This part joins a gearmotor to the two discs of a track sprocket and passes on 0.6 N m, and 2,000 are needed a year. From the motor's mounting face, a 12 mm boss ends at 6.5 mm and the 6 mm shaft, with a flat 5.4 mm across over its last 12 mm, ends at 22 mm; the inner disc (2 mm thick, 9.02 mm hole) must have its outer face at 13.5 mm, and the outer disc its inner face at 41.5 mm. The outer disc is also 2 mm thick, has an 8.3 mm hole with flats 6.7 mm apart and drives the inner one through three evenly spaced pillars, one of them straight out from a flat, which leave a clear bore of 16.5 mm between the discs.

The teeth must line up with the track without any measuring at assembly, so the shaft's end sets the position. The 6.05 mm bore is 14.5 mm deep with a flat floor. Pushed home, it puts the inner disc's shoulder at 13.5 mm, and the neck stops 1 mm short of the motor's boss.

The neck is 8.9 mm across and centres the inner disc. The body is 15 mm across and 28 mm long, and fits between the pillars. Its end carries an 8 mm stub with two flats 6.4 mm apart, which drive the outer disc. The stub is 1.8 mm long, shorter than the disc is thick, so an M4 screw in the end can clamp the disc through a 9 mm washer. The screw's own 7 mm head would barely catch the disc beside the 6.7 mm flats.

An M4 set screw 4.5 mm from the shoulder lands on the shaft's flat, with about 4.5 mm of wall for its thread. The outer disc goes on so that this screw faces the gap between two pillars; half a turn round, a pillar would block its key. I turn the hub from 6061-T6 in two set-ups, mill the flats, and drill and tap the cross hole in a jig.

CAD program (CadQuery, mm):

```python
"""Drive hub. The shoulder for the inner disc is z = 0; the set screw comes in from +x."""

import cadquery as cq

PLATE_IN = 125  # the motor's mounting face, from the vehicle's middle
TRACK_X = 152.5  # middle of a track
LEAD_IN = 0.3
WIDE_PILLAR = 28
SHAFT_END = 22
HUB_D, HUB_PILOT, HUB_NECK, HUB_BORE = 15, 8.9, 6, 6.05
KEY_D = 8
KEY_AF = 6.4
KEY_L = 1.8
SET_SCREW_Z = 4.5
HUB_THREAD = 9
HUB_X = TRACK_X - WIDE_PILLAR / 2
HUB_FLOOR = PLATE_IN + SHAFT_END - HUB_X  # the bore's flat floor stops on the shaft's end, with the teeth in the track's line

hub = (
    cq.Workplane("XY")
    .circle(HUB_D / 2)
    .extrude(WIDE_PILLAR)
    .edges("%CIRCLE")
    .chamfer(LEAD_IN)
    .faces("<Z")
    .workplane()
    .circle(HUB_PILOT / 2)
    .extrude(HUB_NECK)
    .faces("<Z")
    .edges()
    .chamfer(LEAD_IN)
    .faces(">Z")
    .workplane()
    .circle(KEY_D / 2)
    .extrude(KEY_L)
    .faces(">Z")
    .edges()
    .chamfer(LEAD_IN)
)
hub = hub.faces(">Z").workplane().rarray(KEY_AF + 4, 1, 2, 1).rect(4, KEY_D).cutBlind(-KEY_L)

# for the motor's 6 mm D shaft
hub = hub.faces("<Z").workplane().hole(HUB_BORE, HUB_NECK + HUB_FLOOR)
hub = hub.faces("<Z").edges(cq.selectors.RadiusNthSelector(0)).chamfer(LEAD_IN)

hub = hub.faces(">Z").workplane().hole(4, HUB_THREAD)  # M4
hub = hub.cut(cq.Workplane("YZ", origin=(0, 0, SET_SCREW_Z)).circle(2).extrude(HUB_D))  # M4

result = hub
```
